Grooved track rollers, made for 10 mm rods, carry a cutting gantry along an aluminium rail. Two rods lie end to end in each groove of the rail, and this is the second of them. Its share of the groove begins where the rods meet, 150 mm past the joint between two rail lengths, and ends 3,200.2 mm further on at the screw heads that shut it in. The rod is pushed in from the end, through a groove with 0.4 mm of play. Each roller presses with about 125 N, in grinding dust. The hall ranges from 0 to 40 °C and assembly is at about 20 °C. Yearly quantity: 400.

The rollers fix the diameter at 10 mm. What remains is the surface and the length. Rollers and grit would wear a groove into soft steel, so I take hardened shaft steel as bought and only cut it to length. That takes an abrasive wheel, since its skin of about 60 HRC blunts a steel saw.

The rod must never be squeezed between its neighbours. Aluminium shrinks more than steel: from 20 °C to 0 °C the difference is 11.5e-6 × 3,200 × 20 = 0.74 mm. I leave 0.8 mm at the screw heads and 0.4 mm as this rod's half of the gap to the next, 1.2 mm in all. That makes it 3,199.0 mm long.

A 0.5 mm chamfer, ground at each end, guides it into the groove. It has no holes, since drilling hardened steel is slow and the groove already holds the rod.

The part in CadQuery (millimetres):

```python
"""Short rail rod."""

import math
import cadquery as cq

LEAD_IN = 0.5
MODULE = 1.5
TOOTH_PITCH = math.pi * MODULE
RACK_TEETH = 237
RACK_L = RACK_TEETH * TOOTH_PITCH
CUT_SHORT = 0.3  # off each end of the rails and their racks, so that no joint butts before its pitch is right
RAIL_L = 3 * RACK_L
ROD_D = 10
END_PLAY = 0.8  # at each end of a guide rod that is shut in, and between two in line: in the cold, rails and beams shrink more than their rods
ROD_LAP = 150  # the first rod in the groove reaches so far across the rails' joint and keeps it in line; this one starts there

length = RAIL_L - ROD_LAP - CUT_SHORT - 1.5 * END_PLAY

result = (
    cq.Workplane("XY")
    .circle(ROD_D / 2)
    .extrude(length)
    .edges("%CIRCLE")
    .chamfer(LEAD_IN)
)
```
